This is the body of a toy robot's waist, a block that a child turns on the base and lifts off. From the centre of its foot as datum, it stands on flat block tops 20 mm wide with a magnet about 2 mm below them, and takes a lid 38 mm across and 1.5 mm thick, which has a weld bead 0.3 mm high under its rim and the stump of its gate on its edge, whose outer face lies 31 mm up when first laid in and whose own fittings reach 11.3 mm down. Behind the foot a magnet roller, 6 mm across and 5 mm long, must tumble freely under a cap with a 10.4 mm flange and an 8.1 mm plug 1 mm long; 110 N comes down through the lid, the closed waist may not enter a cylinder 31.7 mm across, nothing may open in an 850 mm drop, and 100,000 are made yearly.

The roller's diagonal is √(6² + 5²) = 7.8 mm, so its cell is a tube of 8.4 mm bore and 9 mm depth; the cap's plug leaves 8 mm. The skin under it is 1 mm, to keep the pull strong. Six ribs, 3 mm high, tie the tube to the floor and wall.

The cup is injection moulded in ABS and drawn along its axis, so the foot comes out flat, about 31 mm across. It widens to about 42 mm at the top, too large for the cylinder. The groove above the foot ring is undercut, which costs two slides.

The lid drops into a recess with 0.15 mm of play a side and is welded on a ledge 29.2 mm up: 1.5 mm of lid and 0.3 mm of weld bead below the 31 mm face. The rim is 30.7 mm high, so the lid ends flush once the bead has melted.

The part in CadQuery (millimetres):

```python
"""Waist cup."""

import math
import cadquery as cq

WALL = 1.5  # floor, side wall at the hem, and lid
DRAFT = 0.5  # degrees
RIB = 0.95
INNER_R, ROOT_R = 0.6, 0.4  # corner inside the wall, and the roots of tube and ribs
PLAY = 0.15  # a side, at every lip and plug
BEAD_H = 0.3
TRAY_LIP = 1.2
TRAY_WALL = 1.9  # less TRAY_LIP, this is the width of the ledge for the lid's bead
LIP_DRAFT = 2  # degrees, flares the notch for the lid's gate
GATE_ROOM, GATE_ROOM_W = 0.4, 3.2  # the rim clears the stump of the lid's gate
SKIN = 1.0  # plastic under the roller
CELL = (8.4, 8.3)  # a round tube, just larger than the roller's diagonal, so that it tumbles and still centres the blocks
TUBE_WALL = 1.0  # round cells
CAP_PLUG = 1.0
TUBE_RIBS = 6
WAIST_H = 31
WAIST_FOOT, WAIST_RING, WAIST_GROOVE = (16, 0, 1), (18, 5, 3), (16, 8, 0.6)
WAIST_HEM, WAIST_TOP = (19, 10.5, 2), (21, WAIST_H - BEAD_H, 1.5)  # the weld sinks the lid flush with the rim
WAIST_BORE_R, LID_R = 14.9, 19
CUP_RIB_H = 3
SLOPE = math.tan(math.radians(DRAFT))
LEDGE = WALL + BEAD_H
TUBE_D = CELL[0]
TUBE_END = SKIN + CELL[1] + CAP_PLUG - BEAD_H
LID_GATE = (LID_R, 0)


def lathe_outline(corners):
    """Half a section, from the axis round the (radius, height, edge radius) corners and back to it."""
    start = (0, corners[0][1])
    half = cq.Sketch().polygon([start, *[c[:2] for c in corners], (0, corners[-1][1]), start])
    for r, h, edge_r in corners:
        if edge_r:
            half = half.reset().vertices(cq.selectors.NearestToPointSelector((r, h, 0))).fillet(edge_r)
    return half.reset()


def lathe(corners):
    return cq.Workplane("XZ").placeSketch(lathe_outline(corners)).revolve(360, (0, 0, 0), (0, 1, 0))


def cell_tube(reach, rib_h):
    """The wall of a round magnet cell, tied to its floor by ribs that run out to reach."""
    height = TUBE_END - SKIN
    top_r = TUBE_D / 2 + TUBE_WALL
    tube = cq.Solid.makeCone(top_r + SLOPE * height, top_r, height, cq.Vector(0, 0, SKIN))
    rise = WALL + rib_h - SKIN
    ribs = (
        cq.Workplane("XY", origin=(0, 0, SKIN))
        .polarArray((TUBE_D / 2 + reach) / 2, 180 / TUBE_RIBS, 360, TUBE_RIBS)
        .rect(reach - TUBE_D / 2, RIB + 2 * SLOPE * rise)
        .extrude(rise, taper=DRAFT)
    )
    return cq.Workplane(obj=tube).union(ribs)


def cell_bore():
    height = TUBE_END - SKIN
    bore = cq.Solid.makeCone(TUBE_D / 2 - SLOPE * height, TUBE_D / 2, height, cq.Vector(0, 0, SKIN))
    return cq.Workplane(obj=bore).edges("<Z").fillet(ROOT_R)


def gate_notch():
    """Room for the stump of the lid's gate, flared towards the rim."""
    flare = 2 * WALL * math.tan(math.radians(LIP_DRAFT))
    rim = cq.Plane(origin=(*LID_GATE, WAIST_H), xDir=(1, 0, 0), normal=(0, 0, -1))
    return cq.Workplane(rim).rect(2 * GATE_ROOM + flare, GATE_ROOM_W + flare).extrude(WALL, taper=LIP_DRAFT)


ledge, recess_r = WAIST_H - LEDGE, LID_R + PLAY
room = [
    (WAIST_BORE_R - 2 * SLOPE * WAIST_GROOVE[1], WALL, 0),
    (WAIST_BORE_R, WAIST_GROOVE[1] + INNER_R, WALL),
    (WAIST_HEM[0] - WALL, WAIST_HEM[1] + 2 * INNER_R, INNER_R),
    (recess_r + TRAY_LIP - TRAY_WALL, ledge, 0),
    (recess_r, ledge, 0),
    (recess_r, WAIST_H, 0),
]
cup = (
    lathe([WAIST_FOOT, WAIST_RING, WAIST_GROOVE, WAIST_HEM, WAIST_TOP])
    .cut(lathe(room))
    .union(cell_tube(WAIST_BORE_R + RIB / 2, CUP_RIB_H))
    .edges(cq.selectors.BoxSelector((-LID_R, -LID_R, WALL - PLAY), (LID_R, LID_R, WALL + PLAY)))
    .fillet(ROOT_R)
    .cut(cell_bore())
    .cut(gate_notch())
)

result = cup
```
